A robotic mower's floating shell may sway and rise, but only so far, and this piece guides it on a fixed post. Heights are from the post's foot. The post tapers from 9 mm to 8.6 mm and ends at 20 mm under a screwed washer 20 mm across. A plastic slide, 6.1 mm high, lies round the piece; its slot is 21 × 13.4 mm and must allow 4 mm of travel each way along its length, and a small turn. When the shell is lifted, the slide has to carry this piece up by 8 mm and no more, and then the mower's 110 N may hang on it. Rain and dust get in. 30,000 are needed a year.

The piece slides on the post and inside the slot, both without oil, so I mould it in acetal.

Its neck is 13 mm across. That leaves 4 mm to each end of the 21 mm slot and 0.4 mm of running play across it. The neck is round, so the slide can turn on it. A flange 24 mm across sits 6.4 mm up, 0.3 mm above the slide. It overlaps the slot's long sides by 5.3 mm each, so the slide lifts it wherever it has swayed. The flange is 2.5 mm thick, and 110 N shears it with about 110 / (π × 13 × 2.5) = 1 MPa, or a few times that where the load sits on two sides. Bending asks more of it: 55 N on each side, at worst at the rim and so 5.5 mm out from the neck, gives 55 × 5.5 / (13 × 2.5² / 6) = 22 MPa in a root about 13 mm wide. Acetal yields at some 60 MPa, so the flange holds.

The length of 12 mm leaves exactly 8 mm to the washer, which is the lift stop. The part above the flange also lengthens the guide on the post. The bore tapers from 9.3 to 9.06 mm, roughly with the post, so the play stays small.

The model, in CadQuery:

```python
"""Guide bush. The slide's slot runs on its neck, and lifts it by its flange."""

import cadquery as cq

WALL = 3
TRIM_WALL = 2.5
BOSS = 9
GUIDE_D = 13
GUIDE_LONG = 12
GUIDE_FLANGE = 24
GUIDE_PLAY = 0.3
SLIDE_HIGH = WALL + 2 * GUIDE_PLAY
GUIDE_NECK = SLIDE_HIGH + TRIM_WALL + GUIDE_PLAY

bore, neck, flange = (BOSS + GUIDE_PLAY) / 2, GUIDE_D / 2, GUIDE_FLANGE / 2

result = (
    cq.Workplane("XZ")
    .polyline([
        (bore, 0),
        (neck - 0.04, 0),
        (neck, GUIDE_NECK),
        (flange, GUIDE_NECK),
        (flange - 0.1, GUIDE_NECK + TRIM_WALL),
        (neck + 0.4, GUIDE_NECK + TRIM_WALL),
        (neck + 0.2, GUIDE_LONG),
        (bore - 0.12, GUIDE_LONG),
    ])
    .close()
    .revolve(360, (0, 0, 0), (0, 1, 0))
)
```
